Pushed shut by hand with up to 20 N, this handle draws a drive tray home against a 25 N connector; pulled open, it parts the two again. With its pivot as datum and the tray home, the bay's wall stands 6 mm to the right, with a slot 11 mm high and 3 deep whose front edge is 0.4 mm forward of the pivot, and the cage's own edge is 2.9 mm forward; the 2 mm pin sits between ears 10.2 mm apart, and the shut handle covers a front 15 mm high that needs air through it and has a recess 12 mm high between two lips, which curve from level with the pivot, 39.5 mm to its left, to 2.7 mm forward of it. A latch hook 2.4 mm high, centred 1.6 mm below mid-height, reaches to 40.9 mm left of the pivot and holds whatever lies behind its face, 0.7 mm rearward; a return spring 3.7 mm across and 3.4 high, just below mid-height on the pin, has one leg fixed to the tray, which at the open stop of 62° points 11° to the toe's side of the lever's rearward direction.

The hand's 20 N at 39.5 mm becomes 20 × 39.5 / 6 = 132 N at the wall, so I mould the lever in tough polycarbonate V-0.

A toe reaches 8 mm from the pivot, 2 mm into the slot. Its root is 3.2 mm thick and 10 high: 132 N × 2.6 mm gives about 20 MPa. A heel in front of it swings out against the cage's edge when the lever opens.

The arm is two edge bars, each 2.8 mm high, joined by a web with a slot 4.6 mm high for the air. Ribs stiffen the web beside that slot. A bridge across its end carries a tongue that reaches 42 mm from the pivot, so the hook overlaps it by 1.1 mm.

The 10 mm hub has 0.1 mm of play at each ear and a pocket 3.8 mm high for the spring. The pocket's side flares by 15°, which clears the fixed leg's 11° when the lever is open.

The part in FreeCAD (millimetres):

```python
"""Lever."""

import math

import FreeCAD as App
import Part
from FreeCAD import Vector

DRAFT, PLAY = 0.5, 0.2
BEZEL_H = 15
EAR_GAP = 10.2
LEVER_L, LEVER_END, BAR_H, BAR_R, WEB_H = 39.5, 1, 2.8, 0.6, 11.8
INNER_ARC = [(-LEVER_L, 0), (-20, -1.2), (LEVER_END, -4.3)]
OUTER_ARC = [(-LEVER_L, -2.2), (-20, -3.5), (LEVER_END, -7.3)]
WEB_FRONT = [(-LEVER_L, -1), (-20, -2.6), (LEVER_END, -6)]
WEB_BACK = [(-LEVER_L, 0.6), (-20, -0.4), (LEVER_END, -2.4)]
RIB_ARC = [(-LEVER_L, 2.2), (-25, 1.2), (-10.5, -0.5)]
VENT_H, VENT_END = 4.6, -12
HUB_R, HUB_H, ROOT_R, CAM_T, HUB_FOOT, COIL_ROOM = 2.7, EAR_GAP - PLAY, 2, 1.6, 0.4, 2.1
LEG_FLARE = 15  # degrees by which the spring's pocket opens toward the toe, so that the open lever clears the fixed leg
TOE = [(3.4, -1), (8, 0), (8, 1.4), (0.8, 2.6)]  # bears in the slot of the bay's wall
HEEL = [(5.5, -6.2), (5.5, -4.5), (3.4, -3)]  # pushes off the cage's edge
TONGUE_X, TONGUE_Y, TONGUE_BACK, BRIDGE_Y = -42, (1.1, 2.8), -37.5, 0.7
HUB_BORE = 2.2
CHEEK = 1.1
PAWL_T = 2.4
PAWL_Z = -1.6


def block(xs, ys, zs):
    """A box between two values on each axis."""
    spans = (xs, ys, zs)
    return Part.makeBox(*(b - a for a, b in spans), Vector(*(a for a, _ in spans)))


def both(size, about=0):
    return about - size / 2, about + size / 2


def slope(angle):
    return math.tan(math.radians(angle))


def arc(points):
    """The edge of an arc through three points."""
    return [Part.Arc(*(Vector(x, y, 0) for x, y in points)).toShape()]


def polyline(points):
    """The straight edges that join the points."""
    return Part.makePolygon([Vector(x, y, 0) for x, y in points]).Edges


def prism(edges, bottom, height):
    """A closed outline, extruded up from a height."""
    face = Part.Face(Part.Wire(edges))
    face.translate(Vector(0, 0, bottom))
    return face.extrude(Vector(0, 0, height))


def drafted(start, end, zs, angle=DRAFT):
    """A long slab across x, run from one y to another and narrowing in z by the draft."""
    inset = abs(end - start) * slope(angle)
    corners = [(start, zs[0]), (end, zs[0] + inset), (end, zs[1] - inset), (start, zs[1]), (start, zs[0])]
    section = Part.makePolygon([Vector(-2 * LEVER_L, y, z) for y, z in corners])
    return Part.Face(section).extrude(Vector(4 * LEVER_L, 0, 0))


def between(near, far):
    """The outline between two arcs."""
    return arc(near) + polyline([near[2], far[2]]) + arc(far[::-1]) + polyline([far[0], near[0]])


def cylinder(radius):
    """A cylinder about the hub's axis, as high as the bezel."""
    return Part.makeCylinder(radius, BEZEL_H, Vector(0, 0, -BEZEL_H / 2))


def cam_gap():
    """The room between the hub and the lower cheek that the spring takes."""
    left, floor = -HUB_R - 2 * ROOT_R, CAM_T - HUB_H / 2
    flare = math.radians(LEG_FLARE)
    mouth = (COIL_ROOM + (HUB_R + 1) * math.sin(flare), (HUB_R + 1) * math.cos(flare))
    # The drafted wall meets the flared one a little behind the hub's axis
    bend = COIL_ROOM * slope(DRAFT) / (slope(LEG_FLARE) - slope(DRAFT))
    outline = polyline([
        (left, -COIL_ROOM),
        (COIL_ROOM, -COIL_ROOM),
        (COIL_ROOM + bend * slope(LEG_FLARE), bend),
        mouth,
        (left, mouth[1]),
        (left, -COIL_ROOM),
    ])
    return prism(outline, -BEZEL_H / 2, BEZEL_H).common(
        drafted(-COIL_ROOM, mouth[1], (floor, HUB_FOOT), -DRAFT)
    )


def vent():
    """The lever's slot for the air; it narrows toward the rear."""
    rear, front = TONGUE_Y[1], OUTER_ARC[-1][1]
    outline = polyline([
        (-LEVER_L - 1, rear),
        (VENT_END, rear),
        (VENT_END + (rear - front) * slope(DRAFT), front),
        (-LEVER_L - 1, front),
        (-LEVER_L - 1, rear),
    ])
    return prism(outline, -BEZEL_H / 2, BEZEL_H).common(drafted(rear, front, both(VENT_H), -DRAFT))


# The web and its ribs, drafted toward the rear, and relieved for the ears' pads
ribs = prism(
    arc(RIB_ARC)
    + polyline([RIB_ARC[-1], (RIB_ARC[-1][0], -3), INNER_ARC[1], INNER_ARC[0], RIB_ARC[0]]),
    -BEZEL_H / 2,
    BEZEL_H,
)
web_foot = OUTER_ARC[-1][1]
web_foot_h = WEB_H + 2 * (INNER_ARC[-1][1] - web_foot) * slope(2 * DRAFT)
web = prism(between(WEB_BACK, WEB_FRONT), -BEZEL_H / 2, BEZEL_H).fuse(ribs).removeSplitter()
web = web.common(drafted(web_foot, TONGUE_Y[1], both(web_foot_h), 2 * DRAFT))
web = web.makeFillet(BAR_R, [e for e in web.Edges if e.CenterOfMass.y > 0 and e.Length > 20])
web = web.cut(vent()).cut(cylinder(HUB_R + PLAY))

# Hub, heel and toe, with radii at the roots of the web and the toe
diag = math.sqrt(0.5)
run, rise = TOE[-1][0] + HUB_R, TOE[-1][1]
part_way = 2 * HUB_R * run / (run**2 + rise**2)
hub_top = (-HUB_R + part_way * run, part_way * rise)  # where the toe's back runs into the hub
root = (-HUB_R - ROOT_R, -ROOT_R)
hub = prism(
    arc([(-HUB_R, 0), (-HUB_R - ROOT_R + ROOT_R * diag, -ROOT_R * diag), root])
    + polyline([root, (-HUB_R - ROOT_R, -4), WEB_FRONT[-1]] + HEEL + TOE + [hub_top])
    + arc([hub_top, (-HUB_R * diag, HUB_R * diag), (-HUB_R, 0)]),
    -HUB_H / 2,
    HUB_H,
)
toe_root = App.BoundBox(3, -3.5, -1, 4, -0.5, 1)
hub = hub.makeFillet(BAR_R, [e for e in hub.Edges if toe_root.isInside(e.CenterOfMass)])
hub = hub.cut(cam_gap()).cut(cylinder(HUB_BORE / 2))

# Two edge bars
bar = prism(between(INNER_ARC, OUTER_ARC), BEZEL_H / 2 - BAR_H, BAR_H)
bar = bar.makeFillet(BAR_R + 0.1, [e for e in bar.Edges if e.BoundBox.ZLength > BAR_H / 2])
top = max(bar.Faces, key=lambda f: f.CenterOfMass.z)
bar = bar.makeFillet(BAR_R, top.Edges)
mirrored_bar = bar.mirror(Vector(0, 0, 0), Vector(0, 0, 1))

# A bridge across the vent's end carries the tongue.
bridge = block((-LEVER_L, TONGUE_BACK), (BRIDGE_Y, TONGUE_Y[1]), both(VENT_H + 2 * CHEEK))
tongue = block((TONGUE_X, -LEVER_L), TONGUE_Y, both(PAWL_T + 2 * PLAY, PAWL_Z))
tip = max(tongue.Edges, key=lambda e: e.CenterOfMass.y - e.CenterOfMass.x)
tongue = tongue.makeChamfer(0.6, [tip])

lever = bar.multiFuse([mirrored_bar, web, hub, bridge, tongue]).removeSplitter()

result = lever
Part.show(result)
```
